Two of these are needed a year, each to carry the camera head of a swimming snake robot on its first joint, dry inside at 0.5 bar and with room for the wires. Along the body's centre line, from the aft face: the joint's 70 mm square flange brings M3 screws on a 40 mm square, a 30 mm spigot 3 mm high, a 5 mm dowel 27 mm off centre, a face O-ring of 32 mm bore and spring pins that press on a 26 mm round contact board, which this piece holds; a cloth sleeve's rubber cuff slopes down between 16 and 35 mm and grips a 50 mm round up to 39.5 mm. In front, the head's back plate has a 50.5 mm recess 1 mm deep, a flat floor to seal on and four 3 mm screws on a 16 mm radius, and its own screws, on a 51 mm square, must be reached with a key from behind.

The cuff sets the barrel: 50 mm across and 41 mm long overall, of which 1 mm stands in the plate's recess. At two a year, a hollow shape with a flange and inner bosses is best printed in PA12. Both seal faces are then milled and the pores sealed.

The bore is 36 mm. That leaves a 7 mm wall, wide enough at the front for a 3.4 x 2 mm O-ring groove with 1.8 mm of land inside it and 1.4 mm outside. A 2.5 mm cord is squeezed by 20% there. Four bosses inside the bore take the plate's screws, on the dry side of that ring.

The aft flange is 7.5 mm thick. It has seats for spigot, contact board and dowel, and holes for four M3 inserts. Openings of 6.2 mm on the 51 mm square let the key and the head's screws through.

The part in build123d (millimetres):

```python
"""Neck. X points aft along the body's centre line: the aft face, from which the brief measures, is at x = 45, and the front face at x = 4."""

import math
from build123d import *

PITCH = 90
SIDE = 70
CORNER = 5
END = PITCH / 2  # from a joint's axis to either flange face
BACK_X = 37.5
FLANGE_T = 9
PLAY = 0.25
LEAD_IN = 0.4
BOLT_SQUARE, SPIGOT_D, SPIGOT_H, OPENING_D = 40, 30, 3, 23  # the flange that all modules share
DOWEL_D, DOWEL_H, DOWEL_AT = 5, 2.5, 27  # clocks each module 90 degrees on
AIR_WAY = 2.5  # grooves that lead the sleeve's air past each flange to the tail
INSERT_D = 4
INSERT_L = 5
GROOVE_W = 3.4
GROOVE_H = 2
NECK_RING = 40
BOARD_T = 1.6
DISC_D = 26
DISC_LEDGE = 1.3
DISC_FLAT, DISC_CORNER, DISC_PLAY = 11.5, 2.2, 0.05  # a flat on the board and in its milled seat clocks it within 2 degrees, one way only
HEAD_BOLTS = 51
NECK_SEAT = 1
NECK_SCREW_R = 16
NECK_BORE = 36
BARREL_D = 50
NECK_L = 40
SOCKET_AT = BACK_X - END + DISC_LEDGE + BOARD_T  # face of the flange board (the contact board), negative because it lies 4.6 forward of the aft face
DOWN = (Align.CENTER, Align.CENTER, Align.MAX)


def corners(square):
    return [(a * square / 2, b * square / 2) for a, b in ((1, 1), (-1, 1), (-1, -1), (1, -1))]


def polar(radius, degrees):
    return radius * math.cos(math.radians(degrees)), radius * math.sin(math.radians(degrees))


NECK_SCREWS = [polar(NECK_SCREW_R, 45 + 90 * k) for k in range(4)]


def turned(profile):
    """A solid of revolution about Z from (radius, z) corners."""
    with BuildPart() as piece:
        with BuildSketch(Plane.XZ):
            with BuildLine():
                Polyline(*profile, close=True)
            make_face()
        revolve(axis=Axis.Z)
    return piece.part


def seat(d, depth, through=0):
    """The room of a round seat below z = 0 with its lead-in, and a smaller bore beyond it."""
    beyond = [(through / 2, -depth), (through / 2, -depth - 10), (0, -depth - 10)] if through else [(0, -depth)]
    return turned([(0, 0), (d / 2 + LEAD_IN, 0), (d / 2, -LEAD_IN), (d / 2, -depth), *beyond])


def ring_groove(ring):
    return turned([(ring / 2 - 0.2, 0), (ring / 2 - 0.2, -GROOVE_H), (ring / 2 - 0.2 + GROOVE_W, -GROOVE_H), (ring / 2 - 0.2 + GROOVE_W, 0)])


def flange_outline():
    with BuildSketch() as outline:
        RectangleRounded(SIDE, SIDE, CORNER)
        with Locations(*corners(SIDE - CORNER * (2 - math.sqrt(2)))):
            Circle(AIR_WAY / 2, mode=Mode.SUBTRACT)
    return outline.sketch


def disc_outline(more=0.0):
    """The flange board, with its flat toward +X."""
    with BuildSketch() as outline:
        Circle(DISC_D / 2 + more)
        with Locations((DISC_FLAT + more, 0)):
            Rectangle(DISC_D, DISC_D, align=(Align.MIN, Align.CENTER), mode=Mode.SUBTRACT)
        fillet(outline.vertices().group_by(Axis.X)[-1], DISC_CORNER + more)
    return outline.sketch


def disc_seat(depth):
    """The room of a flange board's seat below z = 0, and the wire opening beyond its ledge."""
    with BuildPart() as room:
        extrude(disc_outline(DISC_PLAY), depth, dir=(0, 0, -1))
        extrude(disc_outline((OPENING_D - DISC_D) / 2), depth + FLANGE_T, dir=(0, 0, -1))
        Cone(DISC_D / 2 + DISC_PLAY, DISC_D / 2 + DISC_PLAY + LEAD_IN, LEAD_IN, align=DOWN)
    return room.part


def socket_face():
    """What is cut from an aft flange: seats of the spigot and the flange board, wire opening, dowel hole and four insert holes."""
    face = Plane.YZ.offset(END)
    return [face * seat(SPIGOT_D, SPIGOT_H + PLAY), face * Location((0, 0, -SPIGOT_H - PLAY), (0, 0, 90)) * disc_seat(BOARD_T - SOCKET_AT - SPIGOT_H - PLAY),
            face * Pos(-DOWEL_AT, 0) * seat(DOWEL_D + 2 * PLAY, DOWEL_H + 0.5),
            *(face * Pos(*p) * Cylinder(INSERT_D / 2, INSERT_L + 1, align=DOWN, mode=Mode.PRIVATE) for p in corners(BOLT_SQUARE))]


front = END - NECK_L - NECK_SEAT
face = Plane((front, 0, 0), x_dir=(0, 1, 0), z_dir=(-1, 0, 0))
with BuildPart() as neck:
    with BuildSketch(Plane.YZ.offset(END)):
        add(flange_outline())
        with Locations(*corners(HEAD_BOLTS)):  # the head's screws and their key pass here
            Circle(3.1, mode=Mode.SUBTRACT)
    extrude(amount=BACK_X - END)
    with Locations(face):
        Cylinder(BARREL_D / 2, BACK_X - front, align=DOWN)
        chamfer(neck.faces().sort_by(Axis.X)[0].edges(), LEAD_IN)
        Cylinder(NECK_BORE / 2, BACK_X - front, align=DOWN, mode=Mode.SUBTRACT)
        add(ring_groove(NECK_RING), mode=Mode.SUBTRACT)
        with Locations(*NECK_SCREWS):
            Cylinder(3.5, 12, align=DOWN)
            Cylinder(1.2, 10, align=DOWN, mode=Mode.SUBTRACT)
    for cut in socket_face():
        add(cut, mode=Mode.SUBTRACT)

result = neck.part
```
